House a submersible's thruster motor. Distances run from its mounting face toward the propeller.

- Mount: a half ring behind the face, from 90° to 270° and 105 mm inside, with three M8 screws on a 122 mm circle at 110°, 180° and 250°.
- Stator: 85 x 114 mm, from -8 to 106, loaded from the tail.
- Rotor: 60 mm, ending at 106; keep 2 mm clear.
- Bearings: two, 42 x 12, from 116 to 140, loaded from the nose.
- Seal cap: 42 mm spigot behind a face at 150; three M5 on a 68 mm circle.
- Tail carrier: 85 mm spigot at -30, with O-ring; four M4 on a 94.6 mm circle.
- Duct: 104.4 mm bore over the nose; three M6 at 118, at 60°, 180° and 300°.

Peak torque is 30 Nm. It is filled with oil at sea pressure, in salt water. We need 24 a year.

Oil at sea pressure means that depth doesn't load the wall, so the screws set it. The outside is 104 mm to fit the duct, and the stator's bore is 85, which leaves 9.5 mm. The M4 threads sit in the middle of that.

I turn and bore it from 6061 bar and anodise it. It carries off the motor's heat and resists salt water. The stator goes in from the tail and is bonded: 30 Nm is only 700 N at its surface. A taper there, 2 mm long, leads the carrier's O-ring in.

The nose stays thick round the bearing seat, so M5 and M6 threads have plenty of metal. A shoulder at 116 stops the bearings. Facing the rotor, the inner wall is recessed by 2 mm over a 64 mm circle. The flange is 140 mm across and 12 mm thick, threaded right through for M8.

The part in OpenSCAD (millimetres):

```openscad
// Motor housing.

$fn = 192;
eps = 0.01;

MOTOR_D = 104;
MOTOR_L = 150;
MOTOR_FLANGE_D = 140;
MOTOR_FLANGE_T = 12;
MOUNT_R = 61;
MOUNT_SCREWS = [110, 180, 250];
STATOR_D = 85;
STATOR_Z = -8;
STATOR_L = 114;
ROTOR_D = 60;
ROTOR_END_GAP = 2;  // the housing's front wall is recessed opposite the rotor
BEARING_Z = 116;
TAIL_Z = -30;
TAIL_SCREW_R = 47.3;
SEAL_SCREW_R = 34;
DUCT_SCREW_Z = 118;
PITCH = [[3, 0.5], [4, 0.7], [5, 0.8], [6, 1], [8, 1.25], [10, 1.5], [12, 1.75], [16, 2], [20, 2.5], [24, 3]];

// A hole that goes down from the origin.
module drill(d, depth) {
    translate([0, 0, -depth])
        cylinder(d = d, h = depth + eps);
}

// A blind thread, with room under the screw's tip for the tap's lead and the drill's point.
module tap(d, engaged) {
    drill(d, ceil(engaged + 3.5 * lookup(d, PITCH) + 0.3 * d));
}

TAIL_SCREWS = [for (k = [0:3]) 45 + 90 * k];
SEAL_SCREWS = [for (k = [0:2]) 120 * k];
DUCT_ANGLES = [60, 180, 300];
STATOR_END = STATOR_Z + STATOR_L;

outside = MOTOR_D / 2;
flange = MOTOR_FLANGE_D / 2;
bore = STATOR_D / 2;
seat = 21;
recess = ROTOR_D / 2 + ROTOR_END_GAP;

module housing() {
    difference() {
        rotate_extrude()
            polygon([
                [bore + 1, TAIL_Z],
                [outside - 1, TAIL_Z],
                [outside, TAIL_Z + 1],
                [outside, 0],
                [flange - 1, 0],
                [flange, 1],
                [flange, MOTOR_FLANGE_T],
                [outside, MOTOR_FLANGE_T],
                [outside, MOTOR_L - 2],
                [outside - 2, MOTOR_L],
                [seat + 0.6, MOTOR_L],
                [seat, MOTOR_L - 1.5],
                [seat, BEARING_Z],
                [18.5, BEARING_Z],
                [18.5, STATOR_END + ROTOR_END_GAP],
                [recess, STATOR_END + ROTOR_END_GAP],
                [recess, STATOR_END],
                [bore, STATOR_END],
                [bore, TAIL_Z + 2]
            ]);

        for (a = MOUNT_SCREWS)
            rotate([0, 0, a])
                translate([MOUNT_R, 0, 0])
                    rotate([180, 0, 0])
                        drill(8, MOTOR_FLANGE_T + eps);

        for (a = TAIL_SCREWS)
            rotate([0, 0, a])
                translate([TAIL_SCREW_R, 0, TAIL_Z])
                    rotate([180, 0, 0])
                        tap(4, 8);

        for (a = SEAL_SCREWS)
            rotate([0, 0, a])
                translate([SEAL_SCREW_R, 0, MOTOR_L])
                    tap(5, 10);

        for (a = DUCT_ANGLES)
            rotate([0, 0, a])
                translate([outside, 0, DUCT_SCREW_Z])
                    rotate([0, 90, 0])
                        tap(6, 13);
    }
}

housing();
```
